- Job: close the clamp over four arms of a racing quadcopter and carry its circuit boards.
- Positions from the craft's centre, x across, y toward the tail.
- Six M3 press nuts sit in it, at (±12.5, ±26.5) and (0, ±24): knurl 4.3 mm, shank 1.8 mm, flange 5.6 mm. Screws pull on them from below; 20 mm posts stand on the outer four.
- Four M3 board screws rise at (±10, ±10).
- Two keys, cut from 2 mm phenolic laminate and 10 x 2 mm in section, enter from below at y = ±15.3, long side along x, and must not rattle.
- A capacitor, 10 mm in diameter and 16 mm long, lies along the centreline from y = 27, tied down at y = 33 with a 2.5 mm cable tie.
- Each arm levers upward on it: 15 N at 75 mm from its screw.
- Built 300 times a year; crashes will break some.

Everything here is a hole pattern in a flat piece that will sometimes break, so it is routed from 2 mm phenolic laminate, 34.4 x 68.6 mm.

The nut holes are 4.2 mm for the 4.3 mm knurl. The nuts go in from above, so the screws pull their flanges onto the plate and the press fit only stops them turning. The 1.8 mm shank ends inside the 2 mm thickness and cannot hold the plate off the arms.

The key slots match the tabs with 0.03 mm at each broad face and 0.1 mm at each end, and their corners are relieved for the cutter's radius. That is true only of keys exactly 2 mm thick. Laminate sold as 2 mm can stray by 0.1 mm or more: a key of 2.1 mm will not enter the 2.06 mm slot, and one of 1.9 mm rattles. The slots don't follow the sheet, since a spare plate must take the keys of any craft. The keys' designer is asked instead to hold them between 2.00 and 2.04 mm, which leaves 0.06 to 0.02 mm of play in all: they are cut from sheet that measures at least 2.00 mm, and sanded down where it is thicker than 2.04 mm.

The tail runs back to y = 37.5 to carry the capacitor. Two slots of 2 x 3.8 mm, 6.4 mm apart, take its tie.

Four triangular windows in the middle save mass. The waist leaves only about 1.2 mm of laminate beside each board hole, which is acceptable for the boards' weight but is where a hard crash may crack it.

CAD program (build123d, mm):

```python
"""Middle plate."""

from math import sqrt
from build123d import *

POST_X, POST_Y = 12.5, 26.5
STACK = 10  # half of the 20 x 20 board pattern
CORNERS = [(1, -1), (-1, -1), (-1, 1), (1, 1)]
PLATE_T = 2
M3_CLEAR = 3.2
NUT_HOLE_D = 4.2
LOCK_SCREW_Y, LOCK_Y = 24, 15.3
LOCK_TAB = 10
LOCK_PLAY = 0.1
DOGBONE_R = 0.6
ROOT_PLAY = 0.03  # at each face of a 2 mm key; the keys' designer is asked for 2.00 to 2.04 mm
MID_EDGE = [(0, -29, 20), (11, -31.1, 4), (17.2, -31.1, 4.3), (17.2, -24, 8), (12.6, -11.5, 30),
            (12.6, 11.5, 30), (17.2, 24, 8), (17.2, 31.1, 4.3), (8.5, 31.1, 3), (6, 37.5, 3)]
CENTRE_WINDOW = [(1.7, 1.3, 1), (10.2, 1.3, 1), (1.7, 9.8, 1)]
TIE_X, TIE_W = 3.2, 2  # slots for cable ties
MID_TIE_Y = 33
MID_TIE_L = 3.8
MID_TIE_R = 0.6
POSTS = [(sx * POST_X, sy * POST_Y) for sx, sy in CORNERS]
STACK_HOLES = [(sx * STACK, sy * STACK) for sx, sy in CORNERS]
LOCK_SCREWS = [(0, -LOCK_SCREW_Y), (0, LOCK_SCREW_Y)]


def outline(corners):
    """A face from its corners (x, y, radius)."""
    with BuildSketch() as face:
        with BuildLine():
            FilletPolyline([c[:2] for c in corners], radius=[c[2] for c in corners], close=True)
        make_face()
    return face.sketch if face.face().normal_at().Z > 0 else Sketch([-face.face()])


def symmetric(half):
    return outline([*half, *[(-x, y, r) for x, y, r in reversed(half) if x]])


def lock_slots():
    """Dog-boned slots for the tabs of the two locks."""
    w, t, back = LOCK_TAB + 2 * LOCK_PLAY, PLATE_T + 2 * ROOT_PLAY, DOGBONE_R * sqrt(2)
    with BuildSketch() as slots:
        with GridLocations(0, 2 * LOCK_Y, 1, 2):
            Rectangle(w, t)
            with GridLocations(w - back + 0.1, t - back + 0.1, 2, 2):
                Circle(DOGBONE_R)
    return slots.sketch


def centre_windows():
    with BuildSketch() as windows:
        for sx, sy in CORNERS:
            add(outline([(sx * x, sy * y, r) for x, y, r in CENTRE_WINDOW]))
    return windows.sketch


with BuildPart() as plate:
    with BuildSketch():
        add(symmetric(MID_EDGE))
        add(lock_slots(), mode=Mode.SUBTRACT)
        add(centre_windows(), mode=Mode.SUBTRACT)
        with Locations((-TIE_X, MID_TIE_Y), (TIE_X, MID_TIE_Y)):
            RectangleRounded(TIE_W, MID_TIE_L, MID_TIE_R, mode=Mode.SUBTRACT)
    extrude(amount=PLATE_T)
    with Locations(*STACK_HOLES):
        Hole(M3_CLEAR / 2)
    with Locations(*POSTS, *LOCK_SCREWS):
        Hole(NUT_HOLE_D / 2)

result = plate.part
```
